Behind a model car's bonnet, the body needs a skin that carries its line back to the dashboard. Datums are the bonnet's outer top and its rear edge. The bonnet is 69 mm wide outside with 7 mm corners; the dashboard has the same width and its rear face is 21 mm behind the edge. A windscreen frame, 13 to 17 mm ahead of the edge, straddles the skin and leaves 1.3 mm beside the bonnet and 1.4 mm above it. M2 screws pass through both sides: 16 and 24 mm down at 18 mm behind, and 12 and 20 mm down at 15 mm ahead. A hooter's M2 screw sits on the left, 21 mm down and 6 mm behind. Only handling loads act. 400 a year.

Only 1.3 mm is free between bonnet and windscreen frame, so this is a sheet part: 1 mm 5052, laser cut and folded to an arch. That alloy bends without cracking at the 7 mm inside radius. No tool is needed for 400 a year.

The inside is 69.3 mm wide, which leaves 0.15 mm at each side of the bonnet and as much outside to the windscreen frame. The skin is 40 mm long. It runs from the dashboard's rear face to 2 mm past the windscreen frame, and so overlaps the bonnet by 19 mm. The sides reach 28 mm down, 4 mm below the lowest screw.

Folded sides never land exactly, so the holes for the M2 screws are 2.7 mm. The highest keeps more than 3 mm from the start of the bend, where it would be pulled oval. The outside is anodised and the inside painted black.

CAD program (FreeCAD, mm):

```python
"""Cowl. X points left, Y up and Z forward; the bonnet's outer top is at Y = 70 and its rear edge at Z = 251."""

import FreeCAD as App
import Part
from FreeCAD import Vector

SHEET = 1
BONNET_X = 33.5
BONNET_Y = 69
BONNET_R = 6
DASH_Z = 230
DASH_T = 6
COWL_Y = 42
SCREEN_Z = 264
SCREEN_T = 4
SHEET_HOLE = 2.7
NEST = 0.15
COWL_X = BONNET_X + SHEET + NEST

SCREEN_BOLTS = [(y, SCREEN_Z + SCREEN_T / 2) for y in (50, 58)]
DASH_BOLTS = [(y, DASH_Z + DASH_T / 2) for y in (46, 54)]
HOOTER = (49, 245)


def arch(layer):
    """A block with the bonnet's inside section, grown by so many sheets and by NEST more at each side."""
    grown = layer * SHEET
    half = BONNET_X + grown + NEST
    top = BONNET_Y + grown
    block = Part.makeBox(
        2 * half,
        top - COWL_Y,
        SCREEN_Z + SCREEN_T + 2 - DASH_Z,
        Vector(-half, COWL_Y, DASH_Z),
    )
    corners = [
        e for e in block.Edges
        if e.BoundBox.YMin > top - 0.01 and e.BoundBox.ZLength > 1
    ]
    return block.makeFillet(BONNET_R + grown, corners)


reach = COWL_X + 2 * SHEET
bolts = [
    Part.makeCylinder(SHEET_HOLE / 2, 2 * reach, Vector(-reach, y, z), Vector(1, 0, 0))
    for y, z in DASH_BOLTS + SCREEN_BOLTS
]
hooter = Part.makeCylinder(SHEET_HOLE / 2, reach, Vector(0, *HOOTER), Vector(1, 0, 0))

result = arch(2).cut(arch(1)).cut(bolts).cut(hooter).removeSplitter()
Part.show(result)
```
